Acrylic side panels, 2 mm thick, close the frame of a small rescue robot, and their lower front corners would chip when it bumps into rubble, so each of the two corners needs a guard; two are needed a year. The datum is an M3 thread in the side of a 15 mm square post, which also holds the panel: the post's front face lies 7.5 mm ahead of it and the panel's lower edge 6 mm below it. The robot weighs 10 kg loaded and drives at 0.24 m/s, which makes a knock of about 0.3 J, in dry, gritty surroundings.

PETG is tough enough to take knocks that would chip acrylic, and two pieces are quickly printed. The guard is an angle with 3 mm walls that wraps the corner, with 18 mm of wing inside on each face. It stands on its end in the printer, so the layers run round the bend and a knock doesn't peel them apart.

It is 20 mm high and centred on the screw, so it reaches 4 mm below the panel's edge. The front wing stands 2 mm ahead of the post and can give before it touches. A 4 mm radius outside lets the corner slide off an obstacle. One 3.4 mm hole takes the post's screw, and since the guard is the same above and below that hole, one shape turned over fits both sides.

The model, in build123d:

```python
"""Corner guard.

The origin is the inside corner at half height, and the front wing lies at -x. The post's thread, the datum, is on the line x = 9.5, z = 0.
"""

from build123d import *

M3_CLEAR = 3.4
RAIL_GAUGE = 9.5
GUARD_T = 3
GUARD_WING = 18
GUARD_H = 20
GUARD_R = 4


def corner_section():
    """Wraps the corner at the origin of what lies at +x, +y."""
    with BuildSketch() as corner:
        with Locations((-GUARD_T, -GUARD_T)):
            Rectangle(GUARD_WING + GUARD_T, GUARD_WING + GUARD_T, align=Align.MIN)
        fillet(corner.vertices().sort_by_distance((0, 0, 0))[0], GUARD_R)
    return corner.sketch


with BuildPart() as guard:
    extrude(corner_section(), amount=GUARD_H / 2, both=True)
    Box(GUARD_WING, GUARD_WING, GUARD_H, align=(Align.MIN, Align.MIN, Align.CENTER), mode=Mode.SUBTRACT)
    with Locations(Location((RAIL_GAUGE, 0, 0), (90, 0, 0))):
        Hole(M3_CLEAR / 2)

result = guard.part
```
